- Free-running wheel for a 545 g battery toy robot. Each toy has three, so 300,000 a year.
- All three turn on a plain 2 mm steel axle.
- Two are rear idlers that roll bare on the floor, with the axle 9 mm above it. They pass through a slot 6.8 mm wide and 18.6 mm long, in a plate that lies 2.7 to 4.5 mm below the axle. A bearing block stands 3.4 mm from the wheel's middle plane.
- The third carries a rubber tyre, 5 mm wide, with a 17.2 mm bore before it is stretched on. A flat wall stands 3.3 mm from this wheel's middle plane. The wheel passes through a slot 6.6 mm wide and 20.4 mm long, in a plate that lies 6.2 to 8 mm below its axle.
- Load up to 5.4 N on one wheel, at up to 190 rpm, on hard indoor floors.
- One design for all three places is preferred.

The idlers settle the diameter: an axle 9 mm up needs an 18 mm wheel. The tyre's 17.2 mm bore stretches about 5% over the same size, so one piece can serve all three places.

I mould it in polypropylene, which is cheap and runs on steel without a bush. At 5.4 N the bore sees only 5.4/(2 × 5.8) = 0.5 MPa.

The wheel is 6 mm wide. Chamfers of 0.5 mm leave a flat of 5 mm, just the tyre's width. Pockets from both sides leave a 1.4 mm web in the middle and a 1.5 mm rim. These even, thin walls cool fast and do not sink.

The hub is 5 mm across and 6.4 mm long, so it stands 0.2 mm proud on each side. If the wheel drifts against the wall or the bearing block, the small hub rubs and not the rim. The other way only the edge of the slot stops it. That lies below the hub, so there the rim does rub, after a drift of 0.4 mm on an idler and 0.3 mm on the wheel with the tyre. The bore is 2.15 mm, with a lead-in at each end for the axle.

The part in FreeCAD (millimetres):

```python
"""Wheel."""

import FreeCAD as App
import Part
from FreeCAD import Vector

RUN_D = 2.15
WHEEL_D = 18
WHEEL_W = 6
WHEEL_HUB_W = 6.4


def turned(points):
    """A polygon of radii and heights, revolved."""
    corners = [Vector(r, 0, z) for r, z in points]
    face = Part.Face(Part.makePolygon(corners + corners[:1]))
    return face.revolve(Vector(0, 0, 0), Vector(0, 0, 1), 360)


def bore(d, low, high):
    """A shaft's hole, with a lead-in at each end."""
    return turned([(0, low), (d / 2 + 0.3, low), (d / 2, low + 0.3), (d / 2, high - 0.3), (d / 2 + 0.3, high), (0, high)])


hole = RUN_D

# Upper half of the section, from the hub out to the rim
upper = [
    (0, WHEEL_HUB_W / 2),
    (2.5, WHEEL_HUB_W / 2),
    (2.5, 0.7),
    (WHEEL_D / 2 - 1.5, 0.7),
    (WHEEL_D / 2 - 1.5, WHEEL_W / 2),
    (WHEEL_D / 2 - 0.5, WHEEL_W / 2),
    (WHEEL_D / 2, WHEEL_W / 2 - 0.5),
]
lower = [(r, -z) for r, z in reversed(upper)]

disc = turned(upper + lower)
disc = disc.cut(bore(hole, -WHEEL_HUB_W / 2, WHEEL_HUB_W / 2))

result = disc
Part.show(result)
```
